When the dust bin of a robot vacuum cleaner is taken out and tilted, dirt must not fall back through its mouth, yet the fan has to draw 8 litres of air a second through that mouth with little loss. The mouth is 54 mm wide and spans heights of 30 to 50 mm above the ground in the bin's nearly upright front wall; inside, the wall is flat up to 66 mm, between two ribs whose feet leave 62.6 mm, centred on the mouth. Dust and hair pass all the time, and 60,000 bins are built a year.

The air itself can open a thin film, so no hinge or spring is needed. At 8 l/s through 54 × 20 mm it moves at 7.4 m/s and pushes with about 0.07 N. A 0.1 mm PET film, held 6 mm above the mouth, then bends by some 25° at the mouth's middle; 0.2 mm film would bend only 3°. The flow loss is still to be tested.

The flap is a plain rectangle of 62 × 36 mm with 2 mm corners, cut on a steel-rule die. Its top 6 mm is the strip to be taped to the wall, and the rest hangs over the mouth. With its top edge at 62 mm it overlaps the mouth by 4 mm below and at each side, and still passes between the ribs.

The part in CadQuery (millimetres):

```python
"""Check flap. A film that hangs over the bin's mouth from a taped strip along its top.

It is drawn lying flat: y points up the wall and z into the bin. The middle of its top edge, 62 above the ground in the robot, is the origin.
"""

import cadquery as cq

FLAP = (62, 36)
FLAP_T = 0.1

flap = (
    cq.Workplane("XY")
    .center(0, -FLAP[1] / 2)
    .rect(*FLAP)
    .extrude(FLAP_T)
    .edges("|Z")
    .fillet(2)
)

result = flap
```
